- Ties the front and rear landing legs on one side of a 130 kg spray drone, so that they fold together.
- Datum: the skid's middle. Leg plates, 9.5 thick with 21 holes, stand at ±422. Outside each, a 10 long collar with a 21 bore is bonded to the skid; its outer face is at ±437.
- A bent-up tip of 25.4 tube with a 21 bore is bonded over each end and needs 40 mm of overlap, clear of the collar.
- Load: the craft may stand with a stone under the skid's middle, 640 N there.
- Scraping, mud and crop chemicals.
- Yearly need: 120.

The bores of 21 call for the stock tube of 20.64, with 0.18 all round for adhesive. What remains to choose is alloy, wall and length.

With a stone under the middle, 640 N × 845 / 4 = 135 N m. A 3 mm wall has a section modulus of 645 mm³, so the stress is 210 MPa, less than half the yield of 7075-T6. A 1.5 mm wall would reach 336 MPa, beyond the yield of 6061-T6. A fast landing straight onto a stone could still bend the skid.

The length is 1,050. Each end stands at 525, so a tip with 40 mm of overlap starts at 485, which is 48 mm clear of the collar.

The skid has no holes. Collars and tips are bonded, so nothing weakens the tube where it bends. It is sawn from tube and anodised.

The part in CadQuery (millimetres):

```python
"""Skid. It runs along Z from one end, at Z = 0; its middle, the brief's datum, is at Z = 525."""

import cadquery as cq

TUBE_D = 20.637
FRAME_WALL = 3  # tubes that bear a landing
SKID_L = 1050

result = (
    cq.Workplane("XY")
    .circle(TUBE_D / 2)
    .circle(TUBE_D / 2 - FRAME_WALL)
    .extrude(SKID_L)
)
```
